Design the open trough of a battery's fire box, which hangs under an aircraft's cabin floor. Take the middle of the rim as datum, with x along the box. Two rails carry it, 20 mm wide with their middles at y ±212, and M8 screws enter them at x -470, -280, -90, 100, 330 and 470. Inside go four modules and a manager: together 940 mm long, 390 wide, 227 high and 164 kg. They are bonded to the bottom. The manager's plugs leave through the bottom at x -428: 30 mm ones at y ±60 and a 40 mm vent at y 0. Separate end walls will be welded in with their outer faces at x ±475, and a gasketed lid covers the rim. A hard landing multiplies the weight by four. The box must contain burning cells long enough for the vent to work. 200 a year.

Fire rules out aluminium and plastics, and mass rules out thick steel. I use 0.6 mm stainless 304, laser-cut flat and folded four times into a trough with two outward flanges. Folding leaves no long seam under the cells.

The outside is 400 mm wide and 228 deep, which clears each rail by 2 mm. The 22 mm flanges lie on the rails, and the rail screws pass through them in 8.5 mm holes.

At four times its weight the load is 6.4 kN, or 3.4 N per millimetre of each flange. It acts 2.3 mm from the rail's edge and bends the sheet to about 130 MPa, under 304's yield of about 205.

The floor is worse off. From the modules' edge to the middle of the wall the same load has a lever of 4.7 mm, which makes 16 Nmm per millimetre and about 270 MPa. That is past yield at the surface, but the whole thickness gives only at 18 Nmm. The box so holds its load, but a hard landing can leave a slight crease along the floor's edges, and they must be checked after one.

The trough runs 12 mm past each end wall, which gives the welder an edge to work on. The holes in the bottom are 2 mm larger than the plugs. That leaves gaps of 1 mm, through which flames could escape, so the manager must be bonded down with a fire-resistant sealant that runs unbroken round each hole.

The part in FreeCAD (millimetres):

```python
"""Pack box."""

import math

import FreeCAD as App
import Part
from FreeCAD import Vector

PACK, PACK_SHEET, PACK_FLANGE, PACK_LIP, PACK_BEND = (950, 400, 228), 0.6, 22, 12, 1
PACK_SCREW_X = (-470, -280, -90, 100, 330, 470)
PACK_SCREW_Y = 212
MANAGER_X = -428
MANAGER_STUBS = ((60, 30), (0, 40), (-60, 30))
CLEARANCE = {3: 3.2, 4: 4.5, 5: 5.5, 6: 6.6, 8: 8.5, 10: 10.5, 12: 13, 16: 17}
PACK_SCREWS = [(x, way * PACK_SCREW_Y) for x in PACK_SCREW_X for way in (-1, 1)]
PACK_INNER = PACK_SHEET + PACK_BEND  # what a bend takes of the outside sizes


def make_pack_box():
    """A folded trough that hangs by two flanges, whose undersides are at z = 0."""
    length, width, depth = PACK
    half, floor = width / 2, -depth
    end = length / 2 + PACK_LIP

    # Corners of the hat profile: y, z, bend radius
    outer = [(half + PACK_FLANGE, 0, 0), (half, 0, PACK_BEND), (half, floor, PACK_INNER)]
    inner = [
        (half - PACK_SHEET, floor + PACK_SHEET, PACK_BEND),
        (half - PACK_SHEET, PACK_SHEET, PACK_INNER),
        (half + PACK_FLANGE, PACK_SHEET, 0),
    ]
    hat = outer + [(-y, z, r) for y, z, r in outer[::-1] + inner[::-1]] + inner
    points = [Vector(-end, y, z) for y, z, r in hat]

    edges = []
    last = points[-1]
    for i, (y, z, radius) in enumerate(hat):
        corner = points[i]
        back = (points[i - 1] - corner).normalize()
        ahead = (points[(i + 1) % len(points)] - corner).normalize()
        start, stop = corner + back * radius, corner + ahead * radius
        edges.append(Part.LineSegment(last, start).toShape())
        if radius:
            middle = corner + (back + ahead) * (radius * (1 - math.sqrt(0.5)))
            edges.append(Part.Arc(start, middle, stop).toShape())
        last = stop
    box = Part.Face(Part.Wire(edges)).extrude(Vector(2 * end, 0, 0))

    holes = [Part.makeCylinder(CLEARANCE[8] / 2, 4, Vector(x, y, -2)) for x, y in PACK_SCREWS]
    for y, d in MANAGER_STUBS:
        holes.append(Part.makeCylinder(d / 2 + 1, 4, Vector(MANAGER_X, y, floor - 2)))
    return box.cut(holes)


result = make_pack_box()
Part.show(result)
```
